An underwater robot needs one block of buoyancy: at least 25.5 litres, centred 110 to 140 mm towards the cable end, and working at 50 m. It hangs under a deck. From the robot's centre, with the cable end negative, the room runs from −485 to 230 mm lengthwise, 170 to each side and 190 down.

Four M8 × 150 screws come up from below into 15 mm long inserts in the deck, 120 mm either side of the centre, at −358 and 82, with 1.5 mm washers 40 mm across. A 25 mm probe, 33 over its circlip, slides on the centre and rises to 95 mm below the deck. Its 6 mm lead bends over above it, and leaves with its 21 mm plug through a 24 mm hole in the deck, 90 mm to the left.

Rigid closed-cell PVC foam of 80 kg/m³, with a compressive strength of about 1.4 MPa, stands the 0.5 MPa at 50 m and is easily milled to shape, which suits a single block. Light insulation foam of 30 kg/m³ won't do: it gives way at 0.2 to 0.3 MPa.

It is 316 mm wide, 684 long and 135 high, with 30 mm corners. The width leaves 12 mm on each side for water to pass. The height suits the screws: 150 − 1.5 − 135 leaves 13.5 mm in the inserts. The lower edge at the cable end is bevelled by 95 × 95 mm.

From below, a channel 40 mm wide and 75 deep runs from the probe to the lead's hole. It clears the circlip by more than 3 mm a side, and its roof is 60 mm below the deck, so the lead has 35 mm to bend in when the probe is fully up. A 24 mm hole then takes lead and plug up to the deck.

After these cuts about 27 litres remain, centred some 124 mm towards the cable end. The 10 mm screw holes allow for foam that is not cut exactly.

The part in FreeCAD (millimetres):

```python
"""Float. z = 0 is its underside and the deck lies on z = 135; x = y = 0 is the robot's centre, with the cable end toward -y and left toward -x."""

import FreeCAD as App
import Part
from FreeCAD import Vector

FLOAT_W, FLOAT_L, FLOAT_T, FLOAT_R, FLOAT_Y = 316, 684, 135, 30, -138  # it floats the robot level, with 1.4% to spare in sea water
FLOAT_HOLE = 10
FLOAT_PITCH = (240, 440)
FLOAT_FRONT, FLOAT_BEVEL = FLOAT_Y - FLOAT_L / 2, 95  # the face at the cable end, and the bevel of its lower edge
FLOAT_CHANNEL = (90, 40, 75)  # for the probe and its cable: length, width, depth
PROBE_WAY, PROBE_WAY_D = (-FLOAT_CHANNEL[0], 0), 24  # that cable and its plug go up through float and deck


def corners(x, y):
    return [(i * x, j * y) for i in (-1, 1) for j in (-1, 1)]


FLOAT_SCREWS = [(x, FLOAT_Y + y) for x, y in corners(FLOAT_PITCH[0] / 2, FLOAT_PITCH[1] / 2)]

length, width, depth = FLOAT_CHANNEL

block = Part.makeBox(FLOAT_W, FLOAT_L, FLOAT_T, Vector(-FLOAT_W / 2, FLOAT_FRONT, 0))
block = block.makeFillet(FLOAT_R, [e for e in block.Edges if e.BoundBox.ZLength > FLOAT_T / 2])

screws = [Part.makeCylinder(FLOAT_HOLE / 2, FLOAT_T, Vector(x, y, 0)) for x, y in FLOAT_SCREWS]

bevel = Part.Face(Part.makePolygon([
    Vector(-FLOAT_W, FLOAT_FRONT, 0),
    Vector(-FLOAT_W, FLOAT_FRONT + FLOAT_BEVEL, 0),
    Vector(-FLOAT_W, FLOAT_FRONT, FLOAT_BEVEL),
    Vector(-FLOAT_W, FLOAT_FRONT, 0),
])).extrude(Vector(2 * FLOAT_W, 0, 0))

r = width / 2
channel = Part.Face(Part.Wire([
    Part.LineSegment(Vector(-length, -r, 0), Vector(0, -r, 0)).toShape(),
    Part.Arc(Vector(0, -r, 0), Vector(r, 0, 0), Vector(0, r, 0)).toShape(),
    Part.LineSegment(Vector(0, r, 0), Vector(-length, r, 0)).toShape(),
    Part.Arc(Vector(-length, r, 0), Vector(-length - r, 0, 0), Vector(-length, -r, 0)).toShape(),
])).extrude(Vector(0, 0, depth))

probe_way = Part.makeCylinder(PROBE_WAY_D / 2, FLOAT_T, Vector(*PROBE_WAY, 0))

for tool in screws + [bevel, channel, probe_way]:
    block = block.cut(tool)

result = block.removeSplitter()
Part.show(result)
```
